The mast of a coaxial drone needs its upper bearing (6 x 12 x 4 mm) held steady between two pillars and the body shell; gusts push it sideways with about 21 N, and the resting rotor's weight presses it down. From the mast axis and the pillars' top plane, the pillars stand at y ±11 mm with 5 mm spigots 0.8 mm high, each bored for a 2 mm tapping screw, the bearing's top is 2 mm up, and the shell's screws run along y at x ±33.3 mm, 5.5 mm up, gripping 2 mm. The part also takes the upper ears of two servos (faces at x 3.5, holes at y ±21.3 mm, 2.1 mm up), an M2 ball stud pointing to −x from a face at x −15, y 15.5 mm, 9 mm up, with its nut behind, and a 12 mm square GPS receiver. Moving links need 9 mm circles clear at x 13, y ±11.3 mm. Yearly number: 20,000.

Stiffness against the 21 N decides the shape. Two pillars lie in one line only, so I add an arm each way along x and let the shell's screws clamp its end. The plate is 2 mm thick, and under each arm runs a rib 4.5 mm deep and 1.6 mm thick.

The arms end in upright ears, 2 mm thick. Their screw slots are open at the top, so the pillars alone set the bearing's height.

The bearing is pressed in from above, 0.04 mm tight, onto a 1.2 mm shoulder, which takes the rotor's weight. Lugs at y ±21.3 mm take the servos' screws, a post 2 mm thick carries the ball stud, and the GPS receiver sticks to one arm. Two 9.5 mm notches let the links swing.

It is injection moulded in glass-filled nylon. One slide forms the servo holes, another the stud's hole.

The part in CadQuery (millimetres):

```python
"""Bearing bridge. Two ribbed arms tie the mast's top bearing to the shells, whose top screws clamp their ears.

z counts from the drone's underside: the pillars' top plane lies at 185.5."""

import math
import cadquery as cq

SIDES = (-1, 1)
DRAFT = 0.6  # degrees, on moulded walls
LEAN = math.tan(math.radians(DRAFT))
PRESS = 0.04  # interference of a moulded seat, on diameter
LEAD_IN = 0.3
PILOT, CLEAR = 1.6, 2.2  # holes for 2 mm tapping screws
SHELL_SCREWS = [(26, 59), (28.6, 133), (33.3, 191)]  # x, z; the left row mirrors the right
WING_T = 2  # thickness of the ears, which the shell's screws clamp
SHELL_CLEAR = 1.9
MAST_BEARING = (6, 12, 4)
TOP_BEARING_Z = 183.5
STUD_REACH = 4
FIXED_BALL_Z = 194.5
STAY_X, STAY_POST_T, STAY_POST_W = -19, 2, 5.2  # x of the stud's ball; thickness and width of the post that carries it
PILLAR_Y, PILLAR_D = 11, 7.8
BRIDGE_Z, BRIDGE_T = 185.5, 2
BRIDGE_ARM = [(22, 8), (30, 6), (35.2, 2)]  # x and half width, out to the top shell screws
BRIDGE_RIB_T, BRIDGE_RIB_H, EAR_W, EAR_H = 1.6, 4.5, 5, 6
LINK_ROOM_D = 9.5  # a notch in the bridge's arm lets each servo's link swing
CYCLIC_SERVO = dict(length=22.8, width=12.2, ears=32.3, ear=2.5, pitch=27.8, hole=2.1, up=6.8, down=15.9, axis=6.1, collar=11.6, collar_h=4, spline=4.8, spline_h=3, grooves=21)
SERVO_X, SERVO_Y, SERVO_Z = 3.5, 21.3, 179
HORN_R = 10
HORN_Z = 13.5
SERVO_BALL_X, SERVO_BALL_Y = SERVO_X + HORN_Z - STUD_REACH, SERVO_Y - HORN_R
LUG_L, LUG_W = 6, 4.6
LINK_L = FIXED_BALL_Z - SERVO_Z
POST_STAY = (STAY_X, LINK_L, FIXED_BALL_Z)


def level(z, x=0, y=0):
    """A horizontal workplane, facing up."""
    return cq.Workplane("XY", origin=(x, y, z))


def bore(plane, at, d, length):
    """A straight hole's cutter, along the plane's normal."""
    return cq.Workplane(plane, origin=at).circle(d / 2).extrude(length)


def panel(width, height, radius):
    return cq.Sketch().rect(width, height).vertices().fillet(radius)


def ear_holes(servo):
    """Where a servo's two screws lie along it, from its output."""
    return [servo["axis"] - servo["length"] / 2 + way * servo["pitch"] / 2 for way in SIDES]


HIGH_EAR_Z = SERVO_Z + ear_holes(CYCLIC_SERVO)[1]
PILLAR_SPIGOT, SPIGOT_H = 5, 0.9

top, post_face, (screw_x, screw_z), end = BRIDGE_Z + BRIDGE_T, STAY_X + STUD_REACH, SHELL_SCREWS[2], BRIDGE_ARM[-1][0]
arm = [*((x, -y) for x, y in BRIDGE_ARM), *reversed(BRIDGE_ARM)]

bridge = (
    level(BRIDGE_Z).circle(MAST_BEARING[1] / 2 + 3).extrude(BRIDGE_T)
    .union(level(BRIDGE_Z, 0.5).placeSketch(panel(LUG_L, 2 * SERVO_Y + LUG_W, 0.5)).extrude(BRIDGE_T))
    .union(level(BRIDGE_Z).slot2D(2 * PILLAR_Y + PILLAR_D + 0.2, PILLAR_D + 0.2, 90).extrude(BRIDGE_T))
    .union(level(BRIDGE_Z).polyline([*arm, *((-x, -y) for x, y in arm)]).close().extrude(BRIDGE_T))
    .union(level(BRIDGE_Z, post_face / 2, LINK_L).placeSketch(panel(-post_face, STAY_POST_W, 0.5)).extrude(BRIDGE_T))
    .cut(level(BRIDGE_Z).pushPoints([(SERVO_BALL_X, side * SERVO_BALL_Y) for side in SIDES]).circle(LINK_ROOM_D / 2).extrude(BRIDGE_T))
)

boss = (
    cq.Workplane("YX", origin=(0, 0, BRIDGE_Z))
    .circle((MAST_BEARING[1] + 2.6) / 2)
    .extrude(BRIDGE_Z - TOP_BEARING_Z + 1.2, taper=DRAFT)
)
bridge = bridge.union(boss)

root = MAST_BEARING[1] / 2 + 0.5
for hand in SIDES:
    rib = (
        cq.Workplane("YX", origin=(hand * (root + end) / 2, 0, BRIDGE_Z))
        .rect(BRIDGE_RIB_T, end - root)
        .extrude(BRIDGE_RIB_H, taper=DRAFT)
    )
    ear = level(top, hand * (end - EAR_W / 2)).rect(EAR_W, WING_T + LEAN * EAR_H).extrude(EAR_H, taper=DRAFT)
    slot = (  # open to the top: the pillars set the height
        cq.Workplane("XZ", origin=(hand * screw_x, 0, screw_z + EAR_H / 2 - 0.3))
        .slot2D(EAR_H + SHELL_CLEAR, SHELL_CLEAR, 90)
        .extrude(WING_T, both=True)
    )
    bridge = bridge.union(rib).union(ear).cut(slot)

for side in SIDES:
    lug = level(top, SERVO_X - LUG_L / 2, side * SERVO_Y).placeSketch(panel(LUG_L, LUG_W, 0.5)).extrude(HIGH_EAR_Z + 2.2 - top)
    bridge = (
        bridge.union(lug)
        .cut(bore("ZY", (SERVO_X + 1, side * SERVO_Y, HIGH_EAR_Z), PILOT, LUG_L + 2))
        .cut(bore("XY", (0, side * PILLAR_Y, BRIDGE_Z), PILLAR_SPIGOT + 0.15, SPIGOT_H))
        .cut(bore("XY", (0, side * PILLAR_Y, BRIDGE_Z), CLEAR, BRIDGE_T))
    )

post = (
    level(top, post_face + STAY_POST_T / 2, LINK_L)
    .placeSketch(panel(STAY_POST_T, STAY_POST_W, 0.5))
    .extrude(FIXED_BALL_Z + STAY_POST_W / 2 - top, taper=DRAFT)
)
bridge = bridge.union(post).cut(bore("YZ", POST_STAY, CLEAR, 2 * STUD_REACH))

seat_r, throat_r = (MAST_BEARING[1] - PRESS) / 2, MAST_BEARING[1] / 2 - 1
seat = (
    cq.Workplane("XZ", origin=(0, 0, top))
    .polyline([
        (0, 0),
        (seat_r + LEAD_IN, 0),
        (seat_r, -LEAD_IN),
        (seat_r, -MAST_BEARING[2]),
        (throat_r, -MAST_BEARING[2]),
        (throat_r, -10),
        (0, -10),
    ])
    .close()
    .revolve(360, (0, 0, 0), (0, 1, 0))
)
bridge = bridge.cut(seat)

result = bridge
```
